A fixed white side wall closes an indoor robot's equipment cabinet and lets in cooling air. It is held in slots 8.2 mm wide and 9 mm deep on all four sides: posts 690 mm apart and rails 462 mm apart. Positions are from the middle of the lower rail's top edge, seen from outside. In the posts' slots, 14 mm screw heads reach up to 8 mm below that edge and, at the top, down to 8 mm above the upper rail's lower edge. A 120 mm fan, with M4 screws on a 105 mm square, sits behind the wall 180 mm right and 125 mm up and blows 50 m³/h inward. An M16 cable gland goes 225 mm right and 35 mm up. A hook for a few metres of spare cable takes M6 screws 120 mm right, 417 and 441 mm up. Allow for 30 K of warming. 100 a year.

The frame holds the sheet all round, so it needs no screws of its own: 8 mm white acrylic, laser cut to 706 x 478.6 mm. It laps 8 mm into the posts and the upper rail, and 8.6 mm into the lower rail. That leaves 1 mm at each side. Over 30 K acrylic outgrows the aluminium frame by about 1 mm in width, so it doesn't bow sideways.

The rim is routed to 7.5 mm over a width of 10 mm, because sheet thickness varies and the slots don't. Each corner loses 8.5 x 3 mm to clear the screw heads in the posts. The upper corners need it for growth: standing in the lower slot, a sheet with whole upper corners has 0.4 mm below the upper screw heads but outgrows the frame by 0.7 mm in height, so it jams by 0.3 mm. Notched, it has 1.4 mm, up to the floor of the upper slot.

Before the fan, sixteen slots of 46 x 7 mm give 50 cm² of opening, with 5 mm bars between the rows. The other holes are plain clearance: 4.5, 6.6 and 16.5 mm.

The part in FreeCAD (millimetres):

```python
"""Right panel: x to the right as seen from outside, y the height above the ground, z outward. The lower rail's top edge is y = 435."""

import FreeCAD as App
import Part
from FreeCAD import Vector

CLEAR = {2: 2.2, 2.5: 2.9, 3: 3.4, 4: 4.5, 5: 5.5, 6: 6.6, 8: 9, 12: 13}
PANEL_HOLE = 16.5
DECK_Z = 930
SHEET = 3.04
CABINET_L = 750
PROFILE = 30
INNER_L = CABINET_L - 2 * PROFILE
POST_TOP = DECK_Z - SHEET
TOP_RAIL_Z = POST_TOP - PROFILE / 2
SIDE_RAIL_Z = 420
PANEL_T = 8
PANEL_LAP = 8.6
TONGUE_T, TONGUE_W, FREE_LAP = 7.5, 10, 8  # the sheet's edge is routed to size, and has room to grow at the sides and the top
HOOK_AT = (-120, 830)
HOOK_SCREWS = (22, 46)
PENDANT_ENTRY = (-225, 470)
FAN_SCREWS = [(u, v) for u in (-52.5, 52.5) for v in (-52.5, 52.5)]  # 120 mm fan, 105 square
CABINET_FAN, GRILLE_SLOT, GRILLE_PITCH, GRILLE_ROWS = (-180, 560), (46, 7), (52, 12), 8


def block(x, y, length, width):
    """A block through the panel's thickness, centred on x, y."""
    return Part.makeBox(length, width, PANEL_T, Vector(x - length / 2, y - width / 2, -PANEL_T / 2))


def drill(x, y, d):
    """A round cutter through the panel's thickness."""
    return Part.makeCylinder(d / 2, PANEL_T, Vector(x, y, -PANEL_T / 2))


def slot(x, y, length, width):
    """A round-ended cutter through the panel's thickness, centred on x, y."""
    r, a, z = width / 2, (length - width) / 2, -PANEL_T / 2
    p1, p2 = Vector(x - a, y - r, z), Vector(x + a, y - r, z)
    p3, p4 = Vector(x + a, y + r, z), Vector(x - a, y + r, z)
    wire = Part.Wire([
        Part.LineSegment(p1, p2).toShape(),
        Part.Arc(p2, Vector(x + a + r, y, z), p3).toShape(),
        Part.LineSegment(p3, p4).toShape(),
        Part.Arc(p4, Vector(x - a - r, y, z), p1).toShape(),
    ])
    return Part.Face(wire).extrude(Vector(0, 0, PANEL_T))


def rebate(panel, length, low, high):
    """Thins a panel's rim to the tongue, from the inside."""
    depth = PANEL_T - TONGUE_T
    rim = Part.makeBox(length, high - low, depth, Vector(-length / 2, low, -PANEL_T / 2))
    inner = Part.makeBox(length - 2 * TONGUE_W, high - low - 2 * TONGUE_W, depth,
                         Vector(-length / 2 + TONGUE_W, low + TONGUE_W, -PANEL_T / 2))
    return panel.cut(rim.cut(inner))


span = INNER_L
rail_z = SIDE_RAIL_Z
holes = [(-PENDANT_ENTRY[0], PENDANT_ENTRY[1], PANEL_HOLE), *((-HOOK_AT[0], HOOK_AT[1] + v, CLEAR[6]) for v in HOOK_SCREWS)]
grille = (-CABINET_FAN[0], CABINET_FAN[1])

low, high = rail_z + PROFILE / 2 - PANEL_LAP, TOP_RAIL_Z - PROFILE / 2 + FREE_LAP
panel = block(0, (low + high) / 2, span + 2 * FREE_LAP, high - low)

cutters = [block(s * (span / 2 + FREE_LAP), y, 2 * FREE_LAP + 1, 6) for s in (-1, 1) for y in (low, high)]  # clears the screw heads in the posts
cutters += [drill(u, z, d) for u, z, d in holes]
for i in range(2):
    for j in range(GRILLE_ROWS):
        u = grille[0] + (i - 0.5) * GRILLE_PITCH[0]
        v = grille[1] + (j - (GRILLE_ROWS - 1) / 2) * GRILLE_PITCH[1]
        cutters.append(slot(u, v, *GRILLE_SLOT))
cutters += [drill(grille[0] + u, grille[1] + v, CLEAR[4]) for u, v in FAN_SCREWS]

panel = panel.cut(cutters)
panel = rebate(panel, span + 2 * FREE_LAP, low, high)

result = panel
Part.show(result)
```
